When a drone's arm is up, something has to stop it rising further under lift. That is this cross piece: it travels with the arm and lands in two fixed cradles. Six per aircraft, 3,000 a year.

From its middle, the cradles lie 8.1 to 13.1 mm out on each side. They are aluminium 6061-T6, hollowed to 3.3 mm radius. The arm's two side plates have inner faces at 13.5 mm, are 2 mm thick and have reamed 4.5 mm holes. An M3 x 6 screw through each holds the plate on. The plates need to draw inward 0.15 mm a side when the arm's clamps are tightened. The acceptance test puts 640 N on each cradle, square to the piece, and the side plates supply that force. It lands there every time the arm is unfolded. Outdoors, dry.

Contact pressure decides the diameter. A 6 mm spacer in a 3.3 mm cradle sits 0.3 mm inside its radius, so it bears on the cradle's hollow face and not on its edges. At 640 N over 5 mm the pressure is about 220 MPa, which 6061-T6 on 6061-T6 stands without denting. Bending between cradle and side plate is 640 x 3.7 / 20 = about 120 MPa with the tapped hole taken off, against a yield of 276.

It is turned from bar and tumbled. Spigots of 4.47 mm, 1.8 mm long, fit the reamed plate holes, so the screws only hold the plates on and carry no shear. The shoulders stand at 13.35 mm from the middle, 0.15 mm short of the plates, so the clamps can close first. Each end is tapped M3, 7 mm deep, for a screw that reaches 5.65 mm in.

The part in build123d (millimetres):

```python
"""Stop spacer."""

from build123d import *

M3 = 3
CLAMP_H = 13.5
PIN_TAP = 7
SPIGOT_D, SPIGOT_L, SPIGOT_PLAY, SHOULDER_EDGE = 4.5, 1.8, 0.03, 0.2  # pins and spacers stand in reamed holes
CLAMP_DRAW = 0.15  # the pins' shoulders stand back by this on each side, so that the root clamps squeeze the tube before the side plates seat
PIN_HALF = CLAMP_H - CLAMP_DRAW
STOP_D = 6
DOWN = (Align.CENTER, Align.CENTER, Align.MAX)
SIDES = (1, -1)


def turned(half_section):
    """A solid of revolution about z from (radius, z) points."""
    with BuildPart() as piece:
        with BuildSketch(Plane.XZ):
            Polygon(*half_section, align=None)
        revolve(axis=Axis.Z)
    return piece.part


def both_ways(half):
    """A half section from the middle to one end, completed for the other end."""
    return [*half, (0, half[-1][1]), (0, -half[-1][1]), *[(r, -z) for r, z in reversed(half)]]


def rod_end(d, z):
    return [(d / 2, z - 0.3), (d / 2 - 0.3, z)]


def spigot_end(d, z, length):
    """A shoulder at z, and beyond it the spigot that stands in a reamed hole."""
    r = (SPIGOT_D - SPIGOT_PLAY) / 2
    return [(d / 2, z - SHOULDER_EDGE), (d / 2 - SHOULDER_EDGE, z), (r, z), *rod_end(2 * r, z + length)]


half = spigot_end(STOP_D, PIN_HALF, SPIGOT_L)
depth = PIN_TAP

with BuildPart() as pin:
    add(turned(both_ways(half)))
    for s in SIDES:
        with Locations(Pos(0, 0, s * half[-1][1]) * Rot(90 - s * 90, 0, 0)):
            Cylinder(M3 / 2, depth, align=DOWN, mode=Mode.SUBTRACT)

result = pin.part
```
